This leaf of a door hinge is screwed to the frame and holds the pin still. Datum: pin axis, mid-height.

- Mortise: 114.3 mm high (leaf +0/-0.38), 4.57 deep; outer edge at 57.15, face 0.8 below the axis. No. 12 flat-head screws (82°) at 31.75 from the axis, ±44.25 high, and at 47.65, ±15.65.
- Door leaf: two 16.5 mm knuckles, 18.28 across, centred at ±25.1, with a 7.05 mm bearing, 18.8 across, on every end. Allow 0.15 play a joint. When shut, its plate starts 9.8 from the axis.
- Pin: 9.425 diameter, from above, 0.4 radius under its head. Its 0.6 mm wire snap ring must hold below the top knuckle's bore, yet release at a tap.
- An M3 x 5 screw locks the pin at mid-height, hidden when shut.
- A 9.6 mm stem is driven in below.

Loads: 670 N along the pin, 190 N across. 500,000 a year, for indoors, in brushed silver; bends no tighter inside than the thickness.

The mortise sets the thickness, and at this volume a progressive die can make plate and barrel from one DC01 strip. The tightest allowed curl gives a barrel 18.28 mm across, which clears the door leaf's edge by 0.66 mm.

Three knuckles fill what the door leaf leaves free: 16.5 mm at the ends and 19.3 mm in the centre, with 30.9 mm gaps for 30.6 mm of knuckle and bearings. The plate is cut back to 10.3 mm beside the bearings. Bores are reamed to 9.525 mm, for 0.1 mm of play.

Both ends of the top knuckle flare at 14°. The upper flare squeezes the snap ring shut and clears the radius under the head; the lower one holds the ring but lets it cam shut at a tap. The bottom bore has a 0.5 mm chamfer to lead the stem in.

The M3 thread lies 24° above the face, behind the shut door leaf and 0.8 mm clear of the curl's seam at the bore. Nickel and satin chromium finish the leaf.

The part in FreeCAD (millimetres):

```python
"""Frame leaf. The pin lies along y, its head toward +y; the plate points to +x and its face looks up, to +z."""

from math import cos, isclose, radians, sin, tan

import FreeCAD as App
import Part
from FreeCAD import Vector

SIZE = 114.3  # the template's height and open width
HEIGHT = 114.1  # the middle of +0/-0.38 on the size, so that a plated leaf enters its mortise
WIDTH = SIZE / 2  # pin to outer edge
THICK = 4.57
FACE = 0.8  # face below the pin: half the gap of the closed leaves
CORNER_R = 1.6
CURL_R = THICK
BARREL_R = CURL_R + THICK
CURL_END = 4  # degrees below level, where the curl closes on the swage
SEAM = 15  # degrees below level, in the gap between the curl's end and the swage
SWAGE_R = 6
SWAGE_ANGLE = 27
SWAGE_SIN, SWAGE_COS = sin(radians(SWAGE_ANGLE)), cos(radians(SWAGE_ANGLE))
SWAGE_FLAT = (CURL_R * SWAGE_COS - FACE - (SWAGE_R + THICK) * (1 - SWAGE_COS)) / SWAGE_SIN
SWAGE_X = (CURL_R + SWAGE_R + THICK) * SWAGE_SIN + SWAGE_FLAT * SWAGE_COS
CURL_ANGLE = 270 + SWAGE_ANGLE + CURL_END
EDGE_X = 9.8  # inner edge, beside the other leaf's knuckles
RELIEF_X = 10.3  # inner edge, beside the bearings
RELIEF_W = 8
RELIEF_R = 0.5
KNUCKLE = 16.5
KNUCKLE_R = 0.3  # the edges beside the bearings, broken in the tumbler
JOINT = 7.2  # room for a bearing between two knuckles
CENTRE_KNUCKLE = HEIGHT - 4 * (KNUCKLE + JOINT)
END_Y = (HEIGHT - KNUCKLE) / 2  # middle of an end knuckle
FRAME_KNUCKLES = [(-END_Y, KNUCKLE), (0, CENTRE_KNUCKLE), (END_Y, KNUCKLE)]
BORE = 3 / 8 * 25.4  # H7 in the frame leaf, which bears the pin in all three knuckles
MOUTH = 0.5  # 45 degrees, where the stem is driven in
FLARE = 0.6  # at both ends of the top knuckle
FLARE_ANGLE = 14  # from the axis, so that the snap ring cams shut even when dry
FLARE_L = FLARE / tan(radians(FLARE_ANGLE))
HOLES = [(WIDTH - inset, side * (SIZE / 2 - end)) for inset, end in ((25.4, 12.9), (9.5, 41.5)) for side in (-1, 1)]
HOLE_D = 8
SINK_D = 11.2
SINK_ANGLE = 82
SCREW_ANGLE = 24  # above the frame leaf's face: clear of the seam, and covered by the door leaf when the door is shut
SCREW_D = 3
SCREW_WAY = Vector(cos(radians(SCREW_ANGLE)), 0, sin(radians(SCREW_ANGLE)))


def seats(knuckles):
    """The knuckle ends that bear on a race: their y, and the way that they look."""
    ends = [(y + way * length / 2, way) for y, length in knuckles for way in (-1, 1)]
    return [(y, way) for y, way in ends if abs(y) < END_Y]


def curl(radius, turn):
    """A point of the curl, so many degrees on from the swage."""
    angle = radians(SWAGE_ANGLE - 90 - turn)
    return Vector(radius * cos(angle), HEIGHT / 2, radius * sin(angle))


def swage(radius, turn):
    """A point of the swage, so many degrees on from the plate."""
    angle = radians(90 + turn)
    return Vector(SWAGE_X + radius * cos(angle), HEIGHT / 2, -FACE - THICK - SWAGE_R + radius * sin(angle))


def block(x, length, y):
    """A box around the pin, out to x on both sides, with its middle at y."""
    return Part.makeBox(2 * x, length, 4 * BARREL_R, Vector(-x, y - length / 2, -2 * BARREL_R))


def upright(shape):
    """The edges along z."""
    return [e for e in shape.Edges if max(e.BoundBox.XLength, e.BoundBox.YLength) < 1e-3]


def leaf(knuckles, bore):
    """Plate, swage and curl in one thickness, notched between the knuckles."""
    top = Vector(WIDTH, HEIGHT / 2, -FACE)
    bottom = Vector(WIDTH, HEIGHT / 2, -FACE - THICK)
    outer = SWAGE_R + THICK
    outline = [
        Part.LineSegment(top, swage(outer, 0)),
        Part.Arc(swage(outer, 0), swage(outer, SWAGE_ANGLE / 2), swage(outer, SWAGE_ANGLE)),
        Part.LineSegment(swage(outer, SWAGE_ANGLE), curl(CURL_R, 0)),
        Part.Arc(curl(CURL_R, 0), curl(CURL_R, CURL_ANGLE / 2), curl(CURL_R, CURL_ANGLE)),
        Part.LineSegment(curl(CURL_R, CURL_ANGLE), curl(BARREL_R, CURL_ANGLE)),
        Part.Arc(curl(BARREL_R, CURL_ANGLE), curl(BARREL_R, CURL_ANGLE / 2), curl(BARREL_R, 0)),
        Part.LineSegment(curl(BARREL_R, 0), swage(SWAGE_R, SWAGE_ANGLE)),
        Part.Arc(swage(SWAGE_R, SWAGE_ANGLE), swage(SWAGE_R, SWAGE_ANGLE / 2), swage(SWAGE_R, 0)),
        Part.LineSegment(swage(SWAGE_R, 0), bottom),
        Part.LineSegment(bottom, top),
    ]
    profile = Part.Face(Part.Wire([curve.toShape() for curve in outline]))
    part = profile.extrude(Vector(0, -HEIGHT, 0))
    part = part.makeFillet(CORNER_R, upright(part))

    # room for the other leaf's knuckles and for the bearings
    room = block(EDGE_X, HEIGHT, 0)
    for y, length in knuckles:
        room = room.cut(block(EDGE_X, length, y))
    reliefs = []
    for y, way in seats(knuckles):
        relief = block(RELIEF_X, RELIEF_W, y + way * RELIEF_W / 2)
        reliefs.append(relief.makeFillet(RELIEF_R, upright(relief)))
    part = part.cut(room.multiFuse(reliefs).removeSplitter())

    rims = [
        e
        for e in part.Edges
        if isinstance(e.Curve, Part.Circle)
        and isclose(e.Curve.Radius, BARREL_R, rel_tol=1e-6)
        and abs(e.CenterOfMass.y) < END_Y
    ]
    part = part.makeFillet(KNUCKLE_R, rims)

    pin = Part.makeCylinder(bore / 2, HEIGHT)
    pin.Placement = into(HEIGHT / 2, 1)
    part = part.cut(pin)

    down = Vector(0, 0, -1)
    sink_l = SINK_D / 2 / tan(radians(SINK_ANGLE / 2))
    for x, y in HOLES:
        start = Vector(x, y, -FACE)
        part = part.cut(Part.makeCylinder(HOLE_D / 2, THICK, start, down))
        part = part.cut(Part.makeCone(SINK_D / 2, 0, sink_l, start, down))
    return part


def into(y, way):
    """The plane of a knuckle's end that looks that way, with its z into the bore.

    Its x points into the gap of the curl, so that the seam of a round cutter leaves no edge in the bore.
    """
    turn = App.Rotation(Vector(0, 1, 0), SEAM)
    return App.Placement(Vector(0, y, 0), turn * App.Rotation(Vector(0, 0, 1), Vector(0, -way, 0)))


part = leaf(FRAME_KNUCKLES, BORE)
flare = Part.makeCone(BORE / 2 + FLARE, BORE / 2, FLARE_L)
for way in (-1, 1):
    flare.Placement = into(END_Y + way * KNUCKLE / 2, way)
    part = part.cut(flare)
mouth = Part.makeCone(BORE / 2 + MOUTH, BORE / 2, MOUTH)
mouth.Placement = into(-HEIGHT / 2, -1)
part = part.cut(mouth)
screw = Part.makeCylinder(SCREW_D / 2, 2 * BARREL_R, Vector(0, 0, 0), SCREW_WAY)
part = part.cut(screw)  # tapped M3

result = part
Part.show(result)
```
